Flat steel links in a hand-operated switch mechanism need a permanent pivot or guide that lets them move freely and keeps them from lifting off. Each link is 3 mm thick with an 8.3 mm hole or slot; the support has a 6.1 mm hole, with a 90-degree countersink that measures 8.4 mm across at 3 mm below the link's side, and nothing may stand beyond that depth. A jammed link can push sideways with 1,100 N; the mechanism is greased, works indoors for 10,000 operations, and uses 18,000 of these pieces a year.

At 18,000 a year a headed piece beats a turned one, and a soft steel, C10C, can be both cold headed and peened later. It is zinc plated.

The shoulder is 8 mm across, which gives 0.3 mm of play in the hole. It is 3.3 mm long, so a 3 mm link stays free when the tail is set hard. The 13 mm head, 2.4 mm thick, covers the hole by more than 2 mm all round.

The tail is 6 mm across and fills the countersink, ending flush at 3 mm. The step from 8 to 6 mm seats on the support, so peening cannot squeeze the link.

Under 1,100 N the tail's shear is 1,100 / 28.3 = 39 MPa. With the push 1.65 mm above the support, bending adds 1,100 x 1.65 / 21.2 = 86 MPa. Both are modest for cold-worked steel.

The part in FreeCAD (millimetres):

```python
"""Shoulder rivet. Its tail is peened flush into a countersink."""

import math

import FreeCAD as App
import Part
from FreeCAD import Vector

PLATE = 3
RIVET_HEAD, RIVET_SHOULDER, RIVET_TAIL, RIVET_SINK = (13, 2.4), (8, 3.3), 6, 8.4

(head, high), (shoulder, long), tail = RIVET_HEAD, RIVET_SHOULDER, RIVET_TAIL / 2
top = long + high
fillet = 0.5

outline = Part.makePolygon([
    Vector(head / 2 - fillet, 0, top),
    Vector(0, 0, top),
    Vector(0, 0, -PLATE),
    Vector(RIVET_SINK / 2, 0, -PLATE),
    Vector(tail, 0, RIVET_SINK / 2 - tail - PLATE),
    Vector(tail, 0, 0),
    Vector(shoulder / 2, 0, 0),
    Vector(shoulder / 2, 0, long),
    Vector(head / 2, 0, long),
    Vector(head / 2, 0, top - fillet),
])
inset = fillet * (1 - math.sqrt(0.5))
corner = Part.Arc(
    Vector(head / 2, 0, top - fillet),
    Vector(head / 2 - inset, 0, top - inset),
    Vector(head / 2 - fillet, 0, top),
).toShape()
profile = Part.Face(Part.Wire(outline.Edges + [corner]))
rivet = profile.revolve(Vector(0, 0, 0), Vector(0, 0, 1), 360)

result = rivet
Part.show(result)
```
